Water runs down the sliding tube of a wheelchair's lift actuator, which slopes at 30 to 55°, and must be kept out of the housing tube below; 600 seals are needed a year. The sliding tube is 38 mm square with 3 mm corners and moves 191 mm at 5 mm/s, and the seal sits on a flat guide flange, 44 mm square with 2.5 mm corners, at the housing's mouth. With the actuator closed, the sliding tube's end fitting stops 6.5 mm above that flange.

The seal has to lean on a square tube all round, corners included, so I mould it in NBR to the tube's own shape.

- **Base:** a 1.5 mm flange with the guide's 44 mm outline gives the bond its full area.
- **Lip:** it rises to 4 mm above the guide and leaves 2.5 mm free under the end fitting. It points up the tube, so water running down meets its edge and is turned outward.
- **Grip:** the opening narrows from 39.4 mm at the base to 37.4 mm at the edge. Only the top 1.2 mm touches, with 0.3 mm of stretch on each side at the edge, which keeps drag low.
- **Thickness:** the edge is 1.1 mm thick and the lip grows slightly toward its root.

The opening tapers one way, so the mould's core pulls straight out.

CAD program (CadQuery, mm):

```python
"""Wiper lip. Bonded to the guide's flange at z = 0; it leans on the inner tube and sheds the water that runs down it."""

import cadquery as cq

OUTER = 44
OUTER_R = 2.5
WIPER_FLANGE = 1.5
LIP_H = 4
LIP_GRIP = 0.3
INNER = 38
INNER_R = 3


def round_inner_tube(gap, z):
    """The inner tube's section, grown by a gap."""
    return (
        cq.Sketch()
        .rect(INNER + 2 * gap, INNER + 2 * gap)
        .vertices()
        .fillet(INNER_R + gap)
        .reset()
        .moved(cq.Location((0, 0, z)))
    )


def wiper_way():
    return (
        cq.Workplane("XY")
        .placeSketch(round_inner_tube(1 - LIP_GRIP, 0), round_inner_tube(-LIP_GRIP, LIP_H))
        .loft(ruled=True)
    )


flange = cq.Workplane("XY").rect(OUTER, OUTER).extrude(WIPER_FLANGE).edges("|Z").fillet(OUTER_R)

lip = (
    cq.Workplane("XY")
    .placeSketch(round_inner_tube(2 - LIP_GRIP, WIPER_FLANGE), round_inner_tube(1.1 - LIP_GRIP, LIP_H))
    .loft(ruled=True)
)

result = flange.union(lip).cut(wiper_way())
```
